The cable opening in a hollow robot arm has to be closed against dust and water jets after the harness, with its plugs on, has already been laid through it. The opening is 190 mm across in a flat face with eight M5 threads on a 208 mm circle; at its centre the cables pass through a slit rubber insert of 40 mm, pressed down by a split gland whose two M5 screws stand 27 mm either side of the centre. Nothing but the gland and the odd knock loads the closure, it must come off again without unplugging a cable, and 300 openings a year need closing.

The plugs pass the 40 mm hole one at a time, so a one-piece disc could be threaded on, but only before the harness is laid, and it would not come off again without unplugging the cables and drawing them back. The closure is therefore two halves that meet round the cables. Both are the same piece, one of them turned over, so one drawing and 600 cuts a year cover it.

Each half is laser cut from 5 mm aluminium 5052, with a radius of 112 mm, which covers the screws by 8 mm. A straight butt joint would leak, so each half runs 8 mm past the middle and is milled down to 2.5 mm there. The two laps together make the full thickness, with 0.2 mm of play at the step for sealant. Two of the eight screws pass through both laps and draw them together.

Each piece has a little more than half of the 40 mm cable hole. One tapped M5 hole, 27 mm from the centre, takes a gland screw, and the turned-over half supplies the other.

CAD program (CadQuery, mm):

```python
"""Shoulder cap."""

import cadquery as cq

ARM_CAP_THICK, CAP_LAP = 5, 8           # each half of an arm cap laps this far past the middle
PORT_D = 40                             # holes for the slit cable bushes: the motors' plugs pass them
CLEARANCE = {3: 3.4, 4: 4.5, 5: 5.5, 6: 6.6, 8: 9, 10: 11, 12: 13.5}

GLAND_BOLT_SIZE, GLAND_BOLT_Y = 5, 27
SHOULDER_CAP_BOLT_SIZE, SHOULDER_CAP_BOLT_CIRCLE = 5, 208

LAP_FLOOR, LAP_WALL = ARM_CAP_THICK / 2, CAP_LAP + 0.2
cap_r = SHOULDER_CAP_BOLT_CIRCLE / 2 + 8

# A flat outline with the screws' holes and other openings.
cap = (
    cq.Workplane("XY")
    .circle(cap_r)
    .circle(PORT_D / 2)
    .polarArray(SHOULDER_CAP_BOLT_CIRCLE / 2, 0, 360, 8)
    .circle(CLEARANCE[SHOULDER_CAP_BOLT_SIZE] / 2)
    .moveTo(0, GLAND_BOLT_Y)
    .circle(GLAND_BOLT_SIZE / 2)
    .extrude(ARM_CAP_THICK)
)

other_half = (
    cq.Workplane("XY")
    .center(0, -CAP_LAP - cap_r / 2)
    .rect(2 * cap_r, cap_r)
    .extrude(ARM_CAP_THICK)
)

lap = (
    cq.Workplane("XY")
    .workplane(offset=LAP_FLOOR)
    .rect(2 * cap_r + 2, 2 * LAP_WALL)
    .extrude(ARM_CAP_THICK)
)

result = cap.cut(other_half).cut(lap)
```
